Joins a servo motor to a long, thin shaft in line with it, inside a robot's elbow. Distances are from the motor's flange face.
- Motor shaft: Ø20.02, shoulder at 5, end at 40; 6 × 6 × 20 key centred at 26.
- Driven shaft: starts at 42 with an 18-tooth involute spline, module 1, 25 degrees, cut full for 14 mm. A groove follows, and at 70.8 the shaft steps back up to Ø19.9. It must stay free to slide a little, as the forearm shrinks and grows.
- From 11 on, all this lies inside a gear's Ø38 bore that turns at another speed. A hollow shaft starts at 74.
- 36 N m peak, 2,835 rpm.
- The motor is pulled out to the rear for service, and the coupling comes with it.

It has to leave with the motor, so it is pressed onto the motor's shaft and only slides on the driven one. A plain sleeve turned from 42CrMo4 does both: a 19.99 mm bore at one end, 0.03 mm tight on the shaft, and a broached spline at the other.

The gear's bore limits the outside. At Ø35 there is 1.5 mm of air all round, and 4.7 mm of steel over the keyway. It runs from the motor's shoulder at 5 to 70, 4 mm short of the hollow shaft and 0.8 mm short of the driven shaft's step, which is the room that shaft has to slide toward the motor.

The keyway is broached right through, which is simple but takes two of the spline's eighteen teeth. The other sixteen, over 14 mm, see about 12 MPa at 36 N m, so they can be spared. Chamfers of 1 mm at the mouths guide the spline in when the motor goes back blind.

The model, in FreeCAD:

```python
"""Coupling. z runs from the motor toward the driven shaft, and the motor's flange face lies at z = 130."""

import math

import FreeCAD as App
import Part
from FreeCAD import Vector

PRESS = 0.02
EDGE = 0.5  # lead-in chamfer of turned pieces
Z = Vector(0, 0, 1)


def polar(radius, angle):
    return radius * math.cos(math.radians(angle)), radius * math.sin(math.radians(angle))


def spin(points):
    """Revolves the (r, z) outline about z."""
    corners = [Vector(r, 0, z) for r, z in points]
    section = Part.Face(Part.makePolygon(corners + corners[:1]))
    return section.revolve(Vector(0, 0, 0), Z, 360)


# DIN 6885 A, on the +x side of a shaft along z
KEY_WIDTH, KEY_HEIGHT, KEY_SUNK = 6, 6, 3.5


def keyway_top(diameter):
    return round(diameter / 2 + KEY_HEIGHT - KEY_SUNK + 0.3, 1)


def keyway(diameter, start, end):
    return Part.makeBox(keyway_top(diameter), KEY_WIDTH, end - start + 2, Vector(0, -KEY_WIDTH / 2, start - 1))


def half_gap(teeth, module, radius, pressure, backlash):
    """Half the angle between two involute flanks at that radius."""
    pressure = math.radians(pressure)
    roll = math.acos(min(1, module * teeth / 2 * math.cos(pressure) / radius))
    return math.degrees((math.pi / 2 + backlash) / teeth + math.tan(roll) - roll - math.tan(pressure) + pressure)


SMALL_SPLINE = 18


def spline_bore(teeth):
    """What is turned ahead of the broach."""
    return teeth - 1


def spline_section(teeth):
    """The broached hole, with a space on +x. Involute, module 1 and 25 degrees, centred on its flanks."""
    radii = spline_bore(teeth) / 2, teeth / 2, teeth / 2 + 1.1
    flank = [(r, 180 / teeth - half_gap(teeth, 1, r, 25, -PRESS)) for r in radii]
    return [polar(r, k * 360 / teeth + s * angle) for k in range(teeth) for s in (-1, 1) for r, angle in flank[::-s]]


def splined_bore(teeth, start, end):
    corners = [Vector(x, y, start - 1) for x, y in spline_section(teeth)]
    return Part.Face(Part.makePolygon(corners + corners[:1])).extrude(Z * (end - start + 2))


SHAFT = 20  # diameter of the motor's shaft
SHOULDER_HEIGHT = 5
MOTOR_FACE = -130
COUPLING_END = 200
SPLINE_START = 172
COUPLING_BORE = SHAFT - 0.01
COUPLING_FROM = SHOULDER_HEIGHT - MOTOR_FACE  # it is pressed home on the motor shaft's shoulder
COUPLING_RADIUS = 35 / 2
BORE_EDGE = 1

outside = [
    (COUPLING_RADIUS - EDGE, COUPLING_FROM),
    (COUPLING_RADIUS, COUPLING_FROM + EDGE),
    (COUPLING_RADIUS, COUPLING_END - EDGE),
    (COUPLING_RADIUS - EDGE, COUPLING_END),
]
inside = [
    (COUPLING_BORE / 2 + BORE_EDGE, COUPLING_FROM),
    (COUPLING_BORE / 2, COUPLING_FROM + BORE_EDGE),
    (COUPLING_BORE / 2, SPLINE_START),
    (spline_bore(SMALL_SPLINE) / 2, SPLINE_START),
    (spline_bore(SMALL_SPLINE) / 2, COUPLING_END - BORE_EDGE),
    (spline_bore(SMALL_SPLINE) / 2 + BORE_EDGE, COUPLING_END),
]

coupling = spin(outside + inside[::-1])
coupling = coupling.cut(keyway(SHAFT, COUPLING_FROM, COUPLING_END))
coupling = coupling.cut(splined_bore(SMALL_SPLINE, COUPLING_FROM, COUPLING_END))

result = coupling.removeSplitter()
Part.show(result)
```
